- Four of these hang a drone's spray tank on its legs by way of two flat rails.
- Leg: carbon tube, 20 mm outside; its axis is the datum. It carries no holes.
- Rail: 4 mm thick, parallel to the leg, its near face 13 mm inward from the axis. It has M3 threads 14 mm either side of the axis.
- The tank sits directly behind the rail, so a tool can reach only from the outer side.
- Tank, liquid and battery weigh about 16 kg. A 5 g landing puts about 200 N on each clamp, mostly along the leg.
- Crop chemicals and washing down.
- Yearly need: 1,600.

Access from one side only suggests letting the same screws do both jobs. Two M3 x 30 screws enter from outside, pass through the 26 mm deep block and use the full 4 mm of thread in the rail.

The block has a 20 mm bore and a 1.5 mm slit from the bore to one end. The screw on that side crosses the slit, so tightening it pulls the clamp onto the leg and against the rail together. The other screw just holds.

I mill it from 6061-T6 and anodise it. It is 36 mm wide, which leaves 2.3 mm between each screw hole and the bore, and 8 mm thick along the leg. A lead-in at one end of the bore helps it onto the tube.

Grip under the 200 N is friction alone and has to be tested.

The part in FreeCAD (millimetres):

```python
"""Rail clamp."""

import FreeCAD as App
import Part
from FreeCAD import Vector

CLEAR = {3: 3.4, 4: 4.5, 5: 5.5}
LEAD_IN = 0.5
SLIT = 1.5
GEAR_TUBE = 20
LEG_CLAMP_FACE = 13
LEG_CLAMP_HALF = 18
LEG_CLAMP_T = 8
LEG_CLAMP_SCREW = 14

p = Part.makeBox(2 * LEG_CLAMP_FACE, 2 * LEG_CLAMP_HALF, LEG_CLAMP_T,
                 Vector(-LEG_CLAMP_FACE, -LEG_CLAMP_HALF, -LEG_CLAMP_T / 2))
corners = [e for e in p.Edges if abs(e.BoundBox.ZLength - LEG_CLAMP_T) < 0.01]
p = p.makeFillet(1, corners)

# the seams of the bore and its lead-in are turned into the slit
bore = Part.makeCylinder(GEAR_TUBE / 2, LEG_CLAMP_T, Vector(0, 0, -LEG_CLAMP_T / 2))
lead_in = Part.makeCone(GEAR_TUBE / 2, GEAR_TUBE / 2 + LEAD_IN, LEAD_IN,
                        Vector(0, 0, LEG_CLAMP_T / 2 - LEAD_IN))
for tool in (bore, lead_in):
    tool.rotate(Vector(0, 0, 0), Vector(0, 0, 1), 90)
    p = p.cut(tool)

p = p.cut(Part.makeBox(SLIT, LEG_CLAMP_HALF, LEG_CLAMP_T,
                       Vector(-SLIT / 2, 0, -LEG_CLAMP_T / 2)))

for s in (1, -1):
    p = p.cut(Part.makeCylinder(CLEAR[3] / 2, 2 * LEG_CLAMP_FACE,
                                Vector(LEG_CLAMP_FACE, s * LEG_CLAMP_SCREW, 0),
                                Vector(-1, 0, 0)))

result = p.removeSplitter()
Part.show(result)
```
